This is the root fitting of a drone's folding arm, 240 a year. Datum: the fold axis, a level 10 mm pin.

It turns between two cheeks 76.7 mm apart, from level to 95° upward. A 10 mm lock bolt, parallel to the pin, crosses it 94 mm outboard and 43 mm below. Both run in bought bushes, 12 mm outside, 5 mm long. The arm's carbon tube, 70 mm outside and 66 mm inside, starts 115 mm outboard, its axis 20 mm below the pin. The floor plate lies 58.1 mm below the pin. Folded, the part leans on the deck's upper edge, 20 mm inboard and 20.4 mm above. The lock bolt, moved to holes in the cheeks 31 mm outboard and 7 mm above the pin, then bars its way back. A cover sits on top, with M3 screws 65 and 127 mm outboard.

Four 6 mm wires and a 4 mm lead pass under the pin into the tube. Two rotors lift the arm with 690 N, 860 mm outboard.

The rotors put 593 N m on the hinge. The lock bolt is 103 mm from the pin, so it carries 5.7 kN, and each 10 × 5 mm bush bears 57 MPa. 6061 would bear that too; 7075 leaves more in hand against fatigue at the holes and the spigot's root. A wide stance steadies the arm against twist and sideways loads: the block is 76.2 mm across, with a 5 mm flank at each cheek, just long enough for a bush.

A spigot 65.8 mm across and 70 mm long is bonded into the tube, with 0.1 mm all round for the glue. At its root 690 N × 745 mm makes 52 MPa with a 59 mm bore, which is also the way for the wires. Between the flanks the block is open below and toward the body, so the wires pass under the pin.

The back is round about the pin, and the flat top leans on the deck when folded. The flanks' underside slopes up from the heel to clear the lock bolt in its second holes: folded, it stands 5.6 mm from the bolt's axis, which leaves 0.6 mm. The heel stands 0.3 mm off the floor, so the lock bolt always finds its holes. The spigot is turned on square bar; flanks, holes and cable way are milled.

The part in build123d (millimetres):

```python
"""Knuckle. x runs outboard from the drone's centre, z up from the tube's axis; the fold axis lies along y at x = 440, z = 20."""

import math
from build123d import *

BAY_H = 76.2                        # between the plates
TUBE_FROM = 555
PIVOT = (440, 20)
LOCK = (534, -23)
KNUCKLE_WALL, KNUCKLE_ROOF, KNUCKLE_END, KNUCKLE_HEEL = 5, 3.5, 9, 492
HEEL_RELIEF = 0.3                   # the heel stands off the floor plate, so that the lock bolt always finds its holes
KNUCKLE_WINDOW = (492, 6, 44, 30)   # centre, length, height
SPIGOT_L, SPIGOT_D, SPIGOT_BORE = 70, 65.8, 59
BUSH_D = 12
COWL_SCREWS = (505, 567)
PIVOT_BACK = BAY_H / 2 - PIVOT[1]


def turned(angle, x, y):
    """The point (x, y) turned about the origin."""
    c, s = math.cos(math.radians(angle)), math.sin(math.radians(angle))
    return x * c - y * s, x * s + y * c


def knuckle_side():
    """The knuckle's flank: round about the pivot, sloping down to the heel that stops on the floor plate."""
    half, heel = BAY_H / 2, HEEL_RELIEF - BAY_H / 2
    with BuildSketch() as side:
        Polygon((PIVOT[0], half), PIVOT, (PIVOT[0] + turned(225, PIVOT_BACK, 0)[0], PIVOT[1] + turned(225, PIVOT_BACK, 0)[1]),
                (KNUCKLE_HEEL, heel), (TUBE_FROM, heel), (TUBE_FROM, half), align=None)
        with Locations(PIVOT):
            Circle(PIVOT_BACK)
    return side.sketch


KNUCKLE_POCKET_TO = TUBE_FROM - KNUCKLE_END
KNUCKLE_ROOF_FROM, KNUCKLE_BORE_FROM = PIVOT[0] + 2, KNUCKLE_POCKET_TO - 8


def knuckle_way(to):
    """The cable way, open below and toward the body."""
    with BuildSketch() as way:
        with Locations((to - 100, 0)):
            RectangleRounded(200, BAY_H - 2 * KNUCKLE_WALL, 10)
    return way.sketch


def knuckle_window():
    with BuildSketch() as window:
        with Locations(KNUCKLE_WINDOW[:2]):
            SlotOverall(*KNUCKLE_WINDOW[2:])
    return window.sketch


half = BAY_H / 2
with BuildPart() as knuckle:
    extrude(Plane.XZ * knuckle_side(), half, both=True)
    with BuildSketch(Plane.YZ.offset(TUBE_FROM)):
        Circle(SPIGOT_D / 2)
    extrude(amount=SPIGOT_L)
    chamfer(knuckle.edges().sort_by(Axis.X)[-1], 1)
    extrude(Plane.XY.offset(-half) * knuckle_way(KNUCKLE_POCKET_TO), BAY_H - KNUCKLE_ROOF, mode=Mode.SUBTRACT)
    extrude(knuckle_way(KNUCKLE_ROOF_FROM), half, mode=Mode.SUBTRACT)
    with BuildSketch(Plane.YZ.offset(KNUCKLE_BORE_FROM)):
        Circle(SPIGOT_BORE / 2)
    extrude(amount=SPIGOT_L + 20, mode=Mode.SUBTRACT)
    with BuildSketch(Plane.XZ):
        add(knuckle_window())
        with Locations(PIVOT, LOCK):
            Circle(BUSH_D / 2)
    extrude(amount=half, both=True, mode=Mode.SUBTRACT)
    with Locations([(x, 0, half) for x in COWL_SCREWS]):
        Hole(1.5, 15)

result = knuckle.part
```
